A toy beetle bites with a pair of pincers that swing up and down together; this is the right one, 300,000 a year. A cam turning at 94 rpm lifts and lowers the pair by 1.2 mm each way. No spring: their own weight must keep them on the cam.

Datum is the pivot axis, with distances outward from the beetle's middle plane. The pivot is a fixed 4.6 mm post from 9.0 to 14.8 mm, where a pin head 5.4 mm wide closes it. The left pincer carries the bar that rides on the cam. The bar's centre is 10 mm ahead of the pivot and 11.4 mm above it. It crosses the middle, ends 4.4 mm to this side, and has a pin there, 1.8 mm thick and 2.8 mm long, for this piece to take. The claw should reach at least 30 mm ahead of the pivot.

First, will weight alone hold it on the cam? At 94 rpm a 1.2 mm throw accelerates the bar by 0.0012 × 9.8² = 0.12 m/s², about a hundredth of gravity. It will, as long as the mass lies ahead of the pivot. The claw reaches 37 mm forward, so it does.

The claw is a hollow ABS moulding, open on its inner side. Three cross ribs and one lengthwise rib, all 1.1 mm thick, stiffen it. The outer wall is 2 to 3 mm thick over the hollow, which ABS allows.

The hub has a 4.8 mm bore, starts at 9.2 mm and takes the pin head in a 6.3 mm recess whose floor is at 14.6 mm. That gives 0.2 mm of play at each end. Just above the bore, between the end of the hollow and the claw's upper edge, the moulding is solid and 3.9 mm thick, which invites a sink mark. Before the mould is made, it needs a round pocket there from the inner side, 1.5 mm wide and 4 mm deep, centred 4.4 mm above the pivot axis; that leaves 1.2 mm round it.

A fin 2.4 mm thick rises from the claw past the bar's centre. From it a 4 mm boss reaches inward to 4.4 mm and meets the bar's end. Its socket is 3.4 mm deep, with three small ribs that grip the pin, so that a child can push the pair together. Behind the socket the boss is solid for 4 mm, which is thick enough to leave a sink mark on its outer face. Before the mould is made, the boss needs a core from outside, 1.8 mm wide and 2.6 mm deep; that leaves 1.4 mm behind the socket.

The model, in CadQuery:

```python
"""Pincer right.

The origin lies on the pivot axis, in the beetle's middle plane. The claw points to -x, and y is up.
It is drawn with z outward and mirrored at the end, so that outward is -z in the finished piece.
"""

import math
import cadquery as cq


def polar(length, angle, start=(0, 0)):
    return start[0] + length * math.cos(math.radians(angle)), start[1] + length * math.sin(math.radians(angle))


def bearing(a, b):
    return math.degrees(math.atan2(b[1] - a[1], b[0] - a[0]))


WALL = 1.2
DRAFT = 1
SEAT_DRAFT = 0.7
PLAY = 0.2  # running fits, on the diameter and at the ends
SLIP = 0.06  # sliding seats, on the diameter
CRUSH_RIB_D = 0.5
CRUSH_RIB_BITE = 0.04
SOCKET_RIB_L = 5
SOCKET_RIB_ANGLES = (30, 150, 270)
LEAD_IN = 0.3
PEG_D = 1.8
PEG_L = 2.8
PEG_BOSS_D = 4
JAW_POST_D = 4.6
ROCKER = 12.4
PINCER_POST_END = 14.8
PINCER_RIM, PINCER_HUB_D, PINCER_HUB_Z, PINCER_RECESS_D = 9.2, 8.8, 16.8, 6.3
PINCER_OUTLINE = [(4.6, -2.8, 3), (4, 4.4, 3), (-5.5, 10, 5), (-19, 7.2, 6), (-27.6, 8.8, 4), (-34.6, 13.8, 1.8), (-38, 10.8, 1.8), (-30, 0.8, 6), (-15.6, -5.6, 7), (0, -5, 3)]
PINCER_CREST = [(3.6, -2, 3), (3, 3.2, 3), (-5, 5.8, 5), (-18, 3.4, 6), (-27.6, 6.2, 4), (-34.6, 11.8, 1.8), (-35.9, 10.6, 1.8), (-28.8, 3.8, 6), (-15.8, -1.6, 7), (0, -3.6, 3)]
PINCER_SHOULDER, PINCER_TOP, PINCER_FLOOR = (13.6, 0.06), (16.4, 0.1), (13.3, 0.065)  # z at the pivot, and its rise along x
PINCER_ROOM = [(-4.2, -3.7, 1), (-4.6, 1.4, 1.4), (-1.6, 4.6, 0.6), (-1.6, 6, 0.6), (-6, 8, 2), (-19, 5.5, 5), (-27.8, 7.2, 3), (-33.4, 10.8, 0.6), (-34.6, 9.4, 0.6), (-29, 2.2, 5), (-15.6, -4, 6)]
PINCER_RIBS, PINCER_RIB_T, PINCER_STRINGER = (-12, -18.4, -24.6), 1.1, (-12, 1.2)
FIN_OUTLINE, FIN_T = [(-1.6, 5.4), (-3.6, 18, 1), (-17, 6.2), (-12, 8)], 2.4
CROSS_BAR_AT, CROSS_BAR_END = (-10, 11.4), -4.4


def loop(points, rounds):
    """A closed wire through points in space, each corner rounded over its length."""
    points, count, sides = [cq.Vector(*p) for p in points], len(points), []
    for k in range(count):
        way, first, last = points[(k + 1) % count] - points[k], rounds[k], rounds[(k + 1) % count]
        share = 1 / max(way.Length, (first + last) / 0.95)
        sides.append((points[k] + way * (first * share), points[k] + way * (1 - last * share)))
    edges = []
    for k in range(count):
        if rounds[k]:
            edges.append(cq.Edge.makeBezier([sides[k - 1][1], points[k], sides[k][0]]))
        edges.append(cq.Edge.makeLine(*sides[k]))
    return cq.Wire.assembleEdges(edges)


def inset(points, distance):
    """A polygon's points moved inward, so that each side moves by the distance."""
    area = sum(a[0] * b[1] - a[1] * b[0] for a, b in zip(points, points[1:] + points[:1]))
    moved = []
    for before, at, after in zip(points[-1:] + points[:-1], points, points[1:] + points[:1]):
        turn = (bearing(at, after) - bearing(before, at) + 180) % 360 - 180
        moved.append((*polar(math.copysign(1, area) * distance / math.cos(math.radians(turn / 2)), bearing(before, at) + turn / 2 + 90, at), *at[2:]))
    return moved


def sloped(points, level):
    """An outline of points (x, y) or (x, y, length of the rounding), on a plane that lies at a level at x = 0 and rises along x."""
    return loop([(p[0], p[1], level[0] + level[1] * p[0]) for p in points], [p[2] if len(p) > 2 else 0 for p in points])


def slab(points, z0, z1, draft=DRAFT):
    """An outline drawn from z0 to z1, narrowing by the draft."""
    narrow = inset(points, abs(z1 - z0) * math.tan(math.radians(draft)))
    return cq.Solid.makeLoft([sloped(points, (z0, 0)), sloped(narrow, (z1, 0))], True)


def oblong(at, length, width):
    return [(at[0] + i * length / 2, at[1] + j * width / 2) for i, j in ((-1, -1), (1, -1), (1, 1), (-1, 1))]


def pillar(at, d, z0, z1, draft=DRAFT):
    """A round feature of diameter d at z0, narrowing toward z1 by the draft."""
    base, way, height = cq.Vector(*at, z0), cq.Vector(0, 0, math.copysign(1, z1 - z0)), abs(z1 - z0)
    if not draft:
        return cq.Solid.makeCylinder(d / 2, height, base, way)
    return cq.Solid.makeCone(d / 2, d / 2 - height * math.tan(math.radians(draft)), height, base, way)


def pin(at, d, root, tip):
    """A straight pin with a lead-in at its tip."""
    neck = tip - math.copysign(LEAD_IN, tip - root)
    return cq.Workplane(obj=pillar(at, d, root, neck, 0)).union(pillar(at, d, neck, tip, 30))


def socket(at, d, mouth, end):
    """A drafted hole with a lead-in for a round pin of diameter d. Three straight ribs stand on its floor and bite on the pin."""
    hole = cq.Workplane(obj=pillar(at, d + SLIP, end, mouth, -SEAT_DRAFT)).union(
        pillar(at, d + SLIP + LEAD_IN, mouth, mouth + math.copysign(LEAD_IN, end - mouth), 45)
    )
    tip = end + math.copysign(min(SOCKET_RIB_L, abs(end - mouth) - LEAD_IN), mouth - end)
    for angle in SOCKET_RIB_ANGLES:
        hole = hole.cut(pin(polar((d + CRUSH_RIB_D) / 2 - CRUSH_RIB_BITE, angle, at), CRUSH_RIB_D, end, tip))
    return hole


rim = (PINCER_RIM, 0)
shell = cq.Solid.makeLoft([sloped(PINCER_OUTLINE, rim), sloped(inset(PINCER_OUTLINE, 0.12), PINCER_SHOULDER), sloped(PINCER_CREST, PINCER_TOP)], True)

ribs = [oblong((x, 0), PINCER_RIB_T, 2 * ROCKER) for x in PINCER_RIBS] + [oblong(PINCER_STRINGER, PINCER_RIBS[0] - PINCER_RIBS[-1] + WALL, PINCER_RIB_T)]
hollow = cq.Workplane(obj=cq.Solid.makeLoft([sloped(PINCER_ROOM, rim), sloped(inset(PINCER_ROOM, 0.12), PINCER_FLOOR)], True))
for rib in ribs:
    hollow = hollow.cut(slab(rib, PINCER_RIM, PINCER_HUB_Z, -DRAFT))

claw = (
    cq.Workplane(obj=shell)
    .union(slab(FIN_OUTLINE, PINCER_RIM, PINCER_RIM + FIN_T))
    .union(pillar(CROSS_BAR_AT, PEG_BOSS_D + PLAY, PINCER_RIM, PINCER_RIM + FIN_T + PLAY))
    .union(pillar((0, 0), PINCER_HUB_D, PINCER_RIM, PINCER_HUB_Z))
    .cut(hollow)
    .cut(pillar((0, 0), JAW_POST_D + PLAY, PINCER_RIM, PINCER_POST_END, SEAT_DRAFT))
    .cut(pillar((0, 0), JAW_POST_D + PLAY + LEAD_IN, PINCER_RIM, PINCER_RIM + LEAD_IN, 30))
    .cut(pillar((0, 0), PINCER_RECESS_D, PINCER_POST_END - PLAY, PINCER_HUB_Z, -DRAFT))
    .union(pillar(CROSS_BAR_AT, PEG_BOSS_D, PINCER_RIM, -CROSS_BAR_END, SEAT_DRAFT))
    .cut(socket(CROSS_BAR_AT, PEG_D, -CROSS_BAR_END, PEG_L + 2 * LEAD_IN - CROSS_BAR_END))
)

result = claw.mirror("XY")
```
